An aluminium cable conductor of 70 mm², up to 11 mm across its strands, has to be crimped into a high-voltage plug's terminal. This part is the piece it is crimped into. The conductor is stripped for 54 mm; a few millimetres may stay bare at the mouth, since the part lengthens as it is crimped. The crimping dies are made for an outside of 15.9 mm. The far end is friction-welded, over its full face, to a copper terminal of the same diameter, no more than 65 mm from the mouth. Current is 200 A continuous and 10 kA for ten cycles. 30,000 a year.

Crimping asks for metal as soft as the strands and with the same expansion, so this is aluminium 1350, tinned. Stock 5/8 inch bar is already the dies' 15.9 mm.

The bore is 11.5 mm, a stock drill, and 51 mm deep, which leaves 3 mm of strand bare for the growth in the crimp. The wall of 2.2 mm gives 94 mm² and 2.1 A/mm² at 200 A.

Overall length is 58 mm. Beyond the drill's point about 5 mm stays solid, so the weld has a full face of 198 mm². The piece is welded as a solid slug and drilled afterwards, because a thin tube could collapse under the weld's thrust. A 0.5 mm chamfer at the mouth leads the strands in.

The part in OpenSCAD (millimetres):

```openscad
// Lug barrel. Aluminium crimp barrel, welded on solid and drilled afterwards; its mouth is at z = 0

$fn = 96;

CHAMFER = 0.5;
LUG_D = 15.875;
BARREL_L = 58;
BARREL_BORE = 11.5;
BARREL_DEPTH = 51;
POINT = tan(20) / 2;  // length of a 140 degree drill's point, in diameters

module barrel() {
    rotate_extrude()
        polygon([
            [BARREL_BORE / 2 + CHAMFER, 0],
            [LUG_D / 2 - CHAMFER, 0],
            [LUG_D / 2, CHAMFER],
            [LUG_D / 2, BARREL_L],
            [0, BARREL_L],
            [0, BARREL_DEPTH + POINT * BARREL_BORE],
            [BARREL_BORE / 2, BARREL_DEPTH],
            [BARREL_BORE / 2, CHAMFER]
        ]);
}

barrel();
```
